The back of a bookcase is closed by five upright boards side by side, and this one fills each of the three middle places (900 a year). Measure from its centre line and its foot. Two cross rails lie behind the books, centred at heights of 45 and 1735 mm and each 90 mm high; four thinner ones lie at 285, 505, 905 and 1305 mm. The wall is 10 mm behind all of them. The adjoining boards are centred 147 mm to either side and have lips 5 mm thick and 10 mm wide, ending 69 mm from this centre line: the left one on the room side, the right one on the wall side, seen from the front. No light may show through while the wood swells and shrinks by up to 0.7% in width. Books push on it only lightly.

Single teak boards, resawn and planed to 10 mm, fill the depth up to the wall and need no gluing up. Each is 1780 mm long, so it covers both deep rails completely.

Each edge has a rebate 10 mm wide and 5 mm deep, on opposite faces, so that the boards lap. At 156 mm wide, the board overlaps its neighbour by 9 mm and leaves a 1 mm gap at each shoulder. Swelling between two centre lines is about 147 × 0.7% = 1.0 mm, which just closes the gap; in dry air the lap still covers the joint.

This works only if the board is held on its centre line. The two screw holes, 4 mm across, therefore sit there, at the middle of the deep rails. They are countersunk on the wall side, so that the heads do not hold the case off the wall. Pins on the same line hold the board to the thinner rails.

The part in OpenSCAD (millimetres):

```openscad
// Back board.

$fn = 96;

HEIGHT = 1800;
RAIL_H = 90;
SILL = 110;
BACK_PITCH = 147;
BACK_GAP = 1;
BACK_T = 10;
LAP = 10;
BACK_L = HEIGHT - SILL + RAIL_H;
BACK_W = BACK_PITCH + LAP - BACK_GAP;
BACK_SCREW_Z = [RAIL_H / 2, BACK_L - RAIL_H / 2];
CLEAR_D = 4;
SINK_D = 7.2;

eps = 0.01;

// Clearance hole with a 90 degree countersink, going up from its mouth at z = 0.
module screw_hole() {
    translate([0, 0, -eps]) {
        cylinder(h = BACK_T + 2 * eps, d = CLEAR_D);
        cylinder(h = SINK_D / 2 + eps, r1 = SINK_D / 2 + eps, r2 = 0);
    }
}

// Shiplapped on both sides, and fixed along its middle only, so that it can swell both ways.
module back_board() {
    x = BACK_W / 2;
    y = BACK_T / 2;
    profile = [
        [-x, 0],
        [-x + LAP, 0],
        [-x + LAP, -y],
        [x, -y],
        [x, 0],
        [x - LAP, 0],
        [x - LAP, y],
        [-x, y],
    ];
    difference() {
        linear_extrude(height = BACK_L)
            polygon(profile);
        for (z = BACK_SCREW_Z)
            translate([0, BACK_T / 2, z])
                rotate([90, 0, 0])
                    screw_hole();
    }
}

back_board();
```
